A drone's lift motors sit on two booms that plug into the right wing from the front and from the rear. This piece joins the booms to the wing's main spar.

Datum: the spar's axis; y runs aft.
- Spar: 22 mm tube, running through from side to side.
- Booms: 25 mm tubes on one line, 14 mm below the spar's axis. Each has a cross hole for an M3 screw, 30 mm from its inner end, and must come off with that one screw from below.
- Motors at y −505 and +505, each lifting with up to 52 N.
- Ribs are bonded to both sides, 30 mm apart. Chord 271 mm, leading edge at y −81. The upper skin and its stringers carry on across the top.
- Power and signal leads arrive from inboard, 35 to 65 mm behind the spar, and go into both booms. The aileron servo's lead passes straight through to the outer wing, 28 mm behind the spar.
- Outdoors, in the rotors' wash. 150 a year.

The piece is a wing section and two deep sockets in one, with cavities that cross. Milling it would waste a large block, so I sinter it in nylon 12.

Carried on, the booms would cut into the spar's lower half, so the front boom stops 22 mm ahead of the axis. The rear one starts 85 mm behind it, and the space between is where the leads turn in. Those for the front boom pass under the spar in a 12 mm hole.

Each boom sits about 115 mm deep. The 25.3 mm bore lies 0.15 mm low, so the boom rests on its crown, where the wall is 2 mm, thinning to 1 mm over the last 8 mm at each mouth. The screw's head passes through the sleeve, bears on the boom and pulls it up toward a threaded insert. That takes out the play. The screw sits 86 mm from the front mouth, and its preload must stay above 52 × 367 / 86 = 222 N, or the boom's inner end leaves the crown; 0.3 N m gives about 500 N. The crown at the mouth then carries 500 × 30 / 116 = 129 N from the screw and 52 × 483 / 116 = 217 N from the motor, 346 N in all. Nylon creeps and lets preload go, so the screw's torque must be checked in service.

The top is relieved for the skin and stringers.

The part in CadQuery (millimetres):

```python
"""Right boom socket.

The origin lies on the aircraft's centre line, 5.5 mm below the spar's axis; x runs toward the left wing, y aft, z up.
BOOM_Z and WING_Z are measured from the floor."""

import math
import cadquery as cq

BOND = 0.12  # glue line
ROUGH_FIT = 0.3
PLY = 3
INSERT_D = 4  # hole for an M3 heat-set insert
WING_Z = 271.5
ROOT_ROW, TIP_ROW = (100, 300, 28.5), (1360, 216, 18.5)  # station, chord, height above the chord plane
WING_BELOW, WING_EDGE, SPAR_AT = 8.5, 0.9, 0.3
WING_SKIN = 0.7
STRINGER, STRINGER_AT = (3, 1), [0.13 + 0.112 * k for k in range(7)]  # carbon strips on edge, at these shares of the chord
ROOT_X = 118.3
TIP_X = TIP_ROW[0]
SPAR_Z = 5.5
SPAR = (22, 20)
COVE_X = 755 + PLY
BOOM_X = 540
BOOM_Z = 263
BOOM = (25, 23)
SOCKET_D, SOCKET_HALF, SOCKET_Y, BOOM_ENDS = 29, 15, (-138, 200), (-22, 85)
BOOM_SCREW_IN = 30
BOOM_INSERT_Z = (8, 14)
BOOM_SCREW_Y = (BOOM_ENDS[0] - BOOM_SCREW_IN, BOOM_ENDS[1] + BOOM_SCREW_IN)  # each screw draws its boom up against the socket's crown
SOCKET_NOTCH = (-66, 150)  # the upper skin runs over the boom socket between these
WING_ROOM = WING_SKIN + BOND
STRINGERS = {  # shares of the chord, root, tip
    "Upper stringer": (STRINGER_AT[:5], ROOT_X, TIP_X),
    "Upper rear stringer": (STRINGER_AT[5:], ROOT_X, COVE_X),
}


def between(first, last, at):
    """The row at a station between two rows that begin with their stations."""
    return [a + (b - a) * (at - first[0]) / (last[0] - first[0]) for a, b in zip(first[1:], last[1:])]


def foil_point(x, t, side, inset=0.0):
    """A point of the wing's section at station x, at t squared of the chord. The section is close to Clark Y."""
    chord, above = between(ROOT_ROW, TIP_ROW, x)

    def at(t):
        u = t * t
        height = WING_BELOW / (0.233 + 0.53 * u) if side < 0 else above * (2.42 + 0.5 * u)
        return cq.Vector(x, chord * (u - SPAR_AT), side * (t * (1 - u) * height + WING_EDGE * u))

    way = (at(t + 1e-4) - at(t - 1e-4)).normalized()
    return at(t) + cq.Vector(0, way.z, -way.y) * (side * inset)


def foil_edge(x, side, inset=0.0, last=1.0):
    points = [foil_point(x, last * k / 16, side, inset) for k in range(17)]
    return cq.Edge.makeSpline(points, parameters=list(range(17)))


def foil_wire(x):
    """A closed section, cut square at the trailing edge."""
    top, bottom = foil_edge(x, 1), foil_edge(x, -1)
    return cq.Wire.assembleEdges([top, cq.Edge.makeLine(top.endPoint(), bottom.endPoint()), bottom])


def upper_wire(x, inset):
    """The upper half of a section, run on past the parting and the trailing edge."""
    edge = foil_edge(x, 1, inset, 1.03)
    a, b = edge.startPoint(), edge.endPoint()
    down = cq.Vector(0, 0, -(10 + inset))
    return cq.Wire.assembleEdges([edge, *cq.Wire.makePolygon([b, b + down, a + down, a]).Edges()])


def loft(wires):
    return cq.Workplane(obj=cq.Solid.makeLoft(wires, True))


def stringer_plane(share, root, tip):
    """Along the span under the upper skin, with x into the wing."""

    def at(x, depth=0.0):
        return foil_point(x, math.sqrt(share), 1, WING_ROOM + depth)

    middle = (root + tip) / 2
    along, across = (at(tip) - at(root)).normalized(), at(middle, 1) - at(middle)
    return cq.Plane(at(root + 1.2), across - along * along.dot(across), along)


def make_left_boom_socket():
    """A rib 5 mm wider than the boom, with a socket for the front and the rear boom; the spar runs through it."""
    a, b, z = BOOM_X - SOCKET_HALF, BOOM_X + SOCKET_HALF, BOOM_Z - WING_Z
    bore_z = z - ROUGH_FIT / 2  # the boom lies against the bore's crown

    # room for the upper skin
    relief = (
        cq.Workplane(origin=(a - 1, SOCKET_NOTCH[0] - BOND, 1))
        .box(b - a + 2, SOCKET_NOTCH[1] - SOCKET_NOTCH[0] + 2 * BOND, 39, centered=False)
        .union(  # its routed corners are round
            cq.Workplane(origin=(0, 0, 1))
            .pushPoints([(x, y) for x in (a, b) for y in SOCKET_NOTCH])
            .circle(1.5)
            .extrude(39)
        )
        .cut(loft([upper_wire(x, WING_ROOM) for x in (a - 2, b + 2)]))
    )

    r, (front, rear) = SOCKET_D / 2, SOCKET_Y
    sleeve = (
        cq.Workplane("XY", origin=(BOOM_X, 0, z))
        .polyline([(0, front), (r - 1, front), (r, front + 8), (r, rear - 8), (r - 1, rear), (0, rear)])
        .close()
        .revolve(360, (0, 0), (0, 1))
    )

    socket = loft([foil_wire(a), foil_wire(b)]).cut(relief).union(sleeve)

    def bore(y0, y1, height, d):
        return cq.Workplane("XZ", origin=(BOOM_X, y0, height)).circle(d / 2).extrude(y0 - y1)

    for end, mouth in zip(BOOM_ENDS, SOCKET_Y):
        socket = socket.cut(bore(end, mouth, bore_z, BOOM[0] + ROUGH_FIT))
    socket = socket.cut(bore(18, BOOM_ENDS[1], z, BOOM[1] - 1))
    socket = socket.cut(bore(BOOM_ENDS[0], 18, z - 4.5, 12))  # the front leads pass under the spar

    socket = socket.cut(
        cq.Workplane("YZ", origin=(a, 0, 0))
        .pushPoints([(0, SPAR_Z)])
        .circle((SPAR[0] + ROUGH_FIT) / 2)
        .pushPoints([(47, 7)])
        .slot2D(58, 17)
        .pushPoints([(-30, 11)])
        .slot2D(26, 7)
        .extrude(b - a)
    )

    for shares, root, tip in STRINGERS.values():
        for share in shares:
            socket = socket.cut(
                cq.Workplane(stringer_plane(share, root, tip))
                .transformed(offset=(-2, 0, a - ROOT_X - 5))
                .box(2 + STRINGER[0] + 0.15, STRINGER[1] + ROUGH_FIT, b - a + 10, centered=(False, True, False))
            )

    for low, high, d in ((-30, z, 6.2), (-30, 30, 3.4), (BOOM_INSERT_Z[0], 30, INSERT_D)):
        socket = socket.cut(
            cq.Workplane("XY", origin=(BOOM_X, 0, low))
            .pushPoints([(0, y) for y in BOOM_SCREW_Y])
            .circle(d / 2)
            .extrude(high - low)
        )
    return socket


result = make_left_boom_socket().mirror("YZ")
```
